A micro servo needs a cover that closes its underside and carries its circuit board. Measured from the servo's base and mid-length, in mm, it meets the case above at height 3.6, where the outline is 22.8 × 11.3. The board is 20.5 × 9 × 0.8 with notched corners; its underside lies at 2.2 and its components need 1.1 below that. Six tongues, 1 thick, hang from the case along the long sides at x = −7.85, −0.25 and 7.85, down to 3.1.

Four 1 mm screws with heads 1.9 wide and 0.8 high come from below at (±9.9, ±4.15), and no head may stand out under the base. At one end the rim also presses a rubber grommet into its notch. Yearly need: 100,000.

The cover is a shallow tray in polycarbonate, injection moulded and parted at its rim, with a 1 mm floor. That leaves 1.2 mm under the board for its components.

The board rests on small ledges at the four corners and on two pairs of ribs at the long sides, so nothing has to be screwed or glued. The four outer tongues of the case drop in beside the corner columns with 0.05 mm of play. They locate the cover, and all six keep the board from lifting.

The corner columns are solid round the 1.15 mm screw holes and take the clamping force straight up to the case. Below them the corners are cut open to a height of 0.9 mm. The 0.8 mm heads then sit 0.1 mm inside the base, and the mould needs no thin wall round them. The end rim stays flat, so it squeezes the grommet evenly. The gate is under the grommet.

The part in CadQuery (millimetres):

```python
"""Bottom cover."""

import math
import cadquery as cq

LENGTH, WIDTH, CORNER_R = 23, 11.5, 1.3
WALL, DRAFT = 1, 0.5  # the least wall that polycarbonate fills
EDGE_R, ROOT_R = 0.4, 0.25
LOW_SEAM = 3.6
HIGH_SEAM = 15.8
OUTPUT_X = 5.75
CENTRES = 6
PIN_X = OUTPUT_X - CENTRES
SCREW_INSET = 1.6
SCREW_X, SCREW_Y = LENGTH / 2 - SCREW_INSET, WIDTH / 2 - SCREW_INSET
SCREW_PLACES = [(sx * SCREW_X, sy * SCREW_Y) for sx in (-1, 1) for sy in (-1, 1)]
HEAD_SEAT_Z, HEAD_ROOM_R = 0.9, 1.1
SCREW_HOLE_D = 1.15
COLUMN_R = 1.5
BOARD_SEAT_R = 2.1
RIB_T = 1
TONGUE_Y = 3.85
COVER_RIBS = [(x, TONGUE_Y) for x in (PIN_X, OUTPUT_X)]
BOARD_Z = 2.2


def lean(height):
    """What a wall loses to its draft over that height."""
    return height * math.tan(math.radians(DRAFT))


LOW_INSET = lean(HIGH_SEAM - LOW_SEAM)


def plan(z, inset=0):
    """The case's outline at height z, drawn in by inset."""
    radius = max(CORNER_R - inset, EDGE_R)
    return (
        cq.Workplane("XY", origin=(0, 0, z))
        .rect(LENGTH - 2 * (inset + radius), WIDTH - 2 * (inset + radius))
        .offset2D(radius)
    )


def corner_blocks(radius, z=0):
    """Outlines at height z of four blocks that reach from outside the corners to radius round each screw."""
    reach = 2 * SCREW_INSET
    return (
        cq.Workplane("XY", origin=(0, 0, z))
        .rarray(2 * (SCREW_X + reach), 2 * (SCREW_Y + reach), 2, 2)
        .rect(2 * reach, 2 * reach)
        .offset2D(radius)
    )


def room(mouth, end, inset, radius, ribs=(), floor_r=ROOT_R):
    """The drafted inside of the case from height mouth to end, between its screw columns and ribs."""
    grow = lean(abs(end - mouth))
    inside = (
        cq.Workplane("XY", origin=(0, 0, mouth))
        .rect(LENGTH - 2 * inset, WIDTH - 2 * inset)
        .extrude(end - mouth, taper=DRAFT)
    )
    if floor_r:
        inside = inside.faces("<Z").edges().fillet(floor_r)
    inside = inside.cut(corner_blocks(radius + grow, end).extrude(mouth - end, taper=DRAFT))
    if ribs:
        inside = inside.cut(
            cq.Workplane("XY", origin=(0, 0, end))
            .pushPoints([(x, side * (y + WALL)) for x, y in ribs for side in (1, -1)])
            .rect(RIB_T + 2 * grow, 2 * (WALL + grow))
            .extrude(mouth - end, taper=DRAFT)
        )
    return inside


floor_inset = LOW_INSET + WALL + lean(LOW_SEAM - BOARD_Z)
cover = (
    plan(LOW_SEAM, LOW_INSET)
    .extrude(-LOW_SEAM, taper=DRAFT)
    .faces("<Z")
    .edges()
    .fillet(EDGE_R)
)

# Room for the board; below it, seats at the corners and ribs at the sides carry the board
cover = cover.cut(room(LOW_SEAM, BOARD_Z, LOW_INSET + WALL, COLUMN_R, floor_r=0))
cover = cover.cut(room(BOARD_Z, WALL, floor_inset, BOARD_SEAT_R, COVER_RIBS))

# Open corners for the screw heads
cover = cover.cut(corner_blocks(HEAD_ROOM_R).extrude(HEAD_SEAT_Z, taper=DRAFT))
cover = cover.cut(
    cq.Workplane("XY").pushPoints(SCREW_PLACES).circle(SCREW_HOLE_D / 2).extrude(LOW_SEAM)
)

result = cover
```
